This plate closes a robot's chest frame and carries equipment on both faces. Positions are x forward, y sideways, in mm.

- Outline: inside covers, x −221.8 to 274.6, y ±113.8; y ±115 between x −105 and 162.
- Frame, M4 from above: x −65, −6, 42, 122 at y ±109; (−216.8, ±57); (269.6, ±81).
- Two cross ribs below, M4: x −6 and 42, y ±36 and ±92.
- Two actuators below, M5: x 6 and 30, y ±36; each pushes or pulls with up to 3 kN.
- Computer below, M4: x 178 and 246, y ±45.
- Circuit board below, M3: x −200 and −110, y ±80; x −169 and −122, y 0.
- Neck above, M4: x −28 and 16, y ±16; cable (−26, 0).
- Relay, M4: (−78, ±26); cable (−78, 0).
- Switch, 16 mm: (−92, 46).
- Handles, M5: x −73 and 33, y ±64.
- Covers, M4: x −119 and 176, y ±90.
- Light; 20 a year.

This is a flat plate with many holes, so it is laser-cut from 6061-T6, and the screw holes are drilled in a jig. The screws from above are countersunk where parts or hands pass over them.

Thickness follows from the M5 countersinks, which go 2.85 mm deep. A 3 mm plate would keep 0.15 mm under the heads; 4 mm keeps 1.15. When an actuator pulls, each of its two heads bears 1.5 kN on 75 mm², about 20 MPa.

The actuators' screws lie 12 mm from the middle of the nearest rib. The plate therefore only bridges that short way there, and the ribs lead the 3 kN out toward the frame. They aren't screwed to the frame itself, so the plate also bridges the 17 mm from their outer screws to the frame's. With both actuators at 3 kN, each of the four rib ends passes on 1.5 kN. On a strip 40 mm wide, clamped at both screws, that makes 1500 × 17 / 2 = 12,750 N mm over 107 mm³, or 120 MPa: half of what 6061-T6 bears before it yields. Cable holes are 10 mm, for bushes.

Seven windows with 10 mm corners, all under the end covers and clear of the actuators, take out about 0.2 kg.

The model, in FreeCAD:

```python
"""Chest deck."""

import math
import FreeCAD as App
import Part
from FreeCAD import Vector

NECK = (-6, 348)  # x, z of the pitch axis in the chest
CLEARANCE = {2: 2.4, 2.5: 2.9, 3: 3.4, 4: 4.5, 5: 5.5, 6: 6.6, 8: 9}
SUNK_HEAD = 2.24  # ISO 10642: head diameter over thread diameter
PLATE_BUSH = (10, 6)
STRUT_Y = 36
RAM_DRIVE_X = 18
RAM_DRIVE = (36, 140, 24)
RIB_X = (-6, 42)
RIB_SCREWS = (-92, -36, 36, 92)
CHEST_X = (-223, 277)
CHEST_Y = 115
NOTCH_X = (-105, 162)
CHEST_DECK = 283
PANEL_BOLT_Y = 88
WIDE_HANDLE = (106, 45)
DECK_HANDLE = (-20, 64)
SHEET = 1.2
DECK_T = 4
CHEST_WINDOWS = [((-203, -130), (-58, -8)), ((-203, -130), (8, 58)), ((188, 236), (-34, 34)), ((188, 256), (60, 104)), ((188, 256), (-104, -60)),
                 ((-190, -132), (66, 102)), ((-190, -132), (-102, -66))]  # in the deck under the hoods
CLEAT = 12
CLEAT_STUDS = (-65, *RIB_X, 122)
POST = (10, -11, 5)
POST_SCREW = -7
RAIL_Y = 64
BULKHEAD_SCREWS = (14, 90)
COMPUTER = (212, 88, 110, 40)
POWER_BOARD = (-155, 100, 170, 6)
BOARD_POSTS = (-14, 33)  # x of two more standoffs, behind the plugs in the power board's middle
STOP_RELAY = (-78, 0)
POWER_SWITCH = (-92, 46)
SWITCH_BODY = (16, 28)
NECK_SCREWS = [(x, y) for x in (-22, 22) for y in (-16, 16)]


def grid(us, vs):
    return [(u, v) for u in us for v in vs]


def moved(places, *centres):
    return [(u + du, v + dv) for du, dv in centres for u, v in places]


def both(size):
    return -size, size


def upright(shape):
    """The edges of a plate that run through its thickness."""
    return [e for e in shape.Edges if e.BoundBox.ZLength > DECK_T / 2]


def window(xs, ys, r):
    """A cutter for a window with rounded corners."""
    box = Part.makeBox(xs[1] - xs[0], ys[1] - ys[0], DECK_T, Vector(xs[0], ys[0], DECK_UNDER))
    return box.makeFillet(r, upright(box))


def holes(places, d):
    """Cutters for plain holes through the deck."""
    return [Part.makeCylinder(d / 2, DECK_T, Vector(x, y, DECK_UNDER)) for x, y in places]


def sunk(places, m, face, depth):
    """Cutters for clearance holes, countersunk for ISO 10642."""
    rim, r = SUNK_HEAD * m / 2, CLEARANCE[m] / 2
    way = Vector(0, 0, math.copysign(1, depth))
    cutters = []
    for x, y in places:
        start = Vector(x, y, face)
        head = Part.makeCone(rim, r, rim - r, start, way)
        shank = Part.makeCylinder(r, abs(depth) - (rim - r), start + way * (rim - r), way)
        cutters.append(head.fuse(shank))
    return cutters


INSIDE_X = (CHEST_X[0] + SHEET, CHEST_X[1] - 2 * SHEET)  # between the hoods
DECK_UNDER = CHEST_DECK - DECK_T
POSTS = [(INSIDE_X[0] + POST[0] / 2, y) for y in both(RAIL_Y)] + [(INSIDE_X[1] - POST[0] / 2, y) for y in both(PANEL_BOLT_Y)]
POST_ENDS = [(x, y + math.copysign(1, y) * POST_SCREW) for x, y in POSTS]
CLEAT_ENDS = grid(CLEAT_STUDS, both(CHEST_Y - CLEAT / 2))
BULKHEAD_HOLES = grid((NOTCH_X[0] - BULKHEAD_SCREWS[0], NOTCH_X[1] + BULKHEAD_SCREWS[0]), both(BULKHEAD_SCREWS[1]))
RAM_DRIVE_SCREWS = grid([RAM_DRIVE_X + u for u in both(RAM_DRIVE[2] / 2)], both(STRUT_Y))
DECK_HANDLE_SCREWS = grid([DECK_HANDLE[0] + u for u in both(WIDE_HANDLE[0] / 2)], both(DECK_HANDLE[1]))
BOARD_SCREWS = grid(both(POWER_BOARD[1] / 2 - 5), both(POWER_BOARD[2] / 2 - 5)) + grid(BOARD_POSTS, [0])
FOOT_LUGS = [(-26, 0), (26, 0)]


def box_screws(box):
    return grid(both(box[1] / 2 - 10), both(box[2] / 2 - 10))


def chest_plate():
    """The deck's plate: narrower where the hoods, its end covers, wrap round it."""
    (rear, front), (start, end), narrow = (INSIDE_X[0] + 0.2, INSIDE_X[1] - 0.2), (NOTCH_X[0] + 0.3, NOTCH_X[1] - 0.3), CHEST_Y - SHEET - 0.2
    half = [(front, narrow), (end, narrow), (end, CHEST_Y), (start, CHEST_Y), (start, narrow), (rear, narrow)]
    corners = half + [(x, -y) for x, y in reversed(half)]
    points = [Vector(x, y, DECK_UNDER) for x, y in corners]
    plate = Part.Face(Part.makePolygon(points + points[:1])).extrude(Vector(0, 0, DECK_T))
    ends = [e for e in upright(plate) if e.CenterOfMass.x < rear + 1 or e.CenterOfMass.x > front - 1]
    return plate.makeFillet(3, ends)


NECK_CABLE = (-20, 0)
DECK_CABLES = [*moved([NECK_CABLE], (NECK[0], 0)), STOP_RELAY]
RELAY_SCREWS = moved([(v, u) for u, v in FOOT_LUGS], STOP_RELAY)


def make_chest_deck():
    cutters = sunk(CLEAT_ENDS + POST_ENDS + grid(RIB_X, RIB_SCREWS) + moved(box_screws(COMPUTER), (COMPUTER[0], 0)), 4, CHEST_DECK, -DECK_T)
    cutters += sunk(RAM_DRIVE_SCREWS, 5, CHEST_DECK, -DECK_T)
    cutters += holes(DECK_HANDLE_SCREWS, CLEARANCE[5])
    cutters += sunk(moved(NECK_SCREWS, (NECK[0], 0)), 4, DECK_UNDER, DECK_T)
    cutters += holes(BULKHEAD_HOLES + RELAY_SCREWS, 4)
    cutters += holes(moved(BOARD_SCREWS, (POWER_BOARD[0], 0)), 3)
    cutters += holes(DECK_CABLES, PLATE_BUSH[0])
    cutters += holes([POWER_SWITCH], SWITCH_BODY[0])
    cutters += [window(xs, ys, 10) for xs, ys in CHEST_WINDOWS]
    return chest_plate().cut(cutters).removeSplitter()


result = make_chest_deck()
Part.show(result)
```
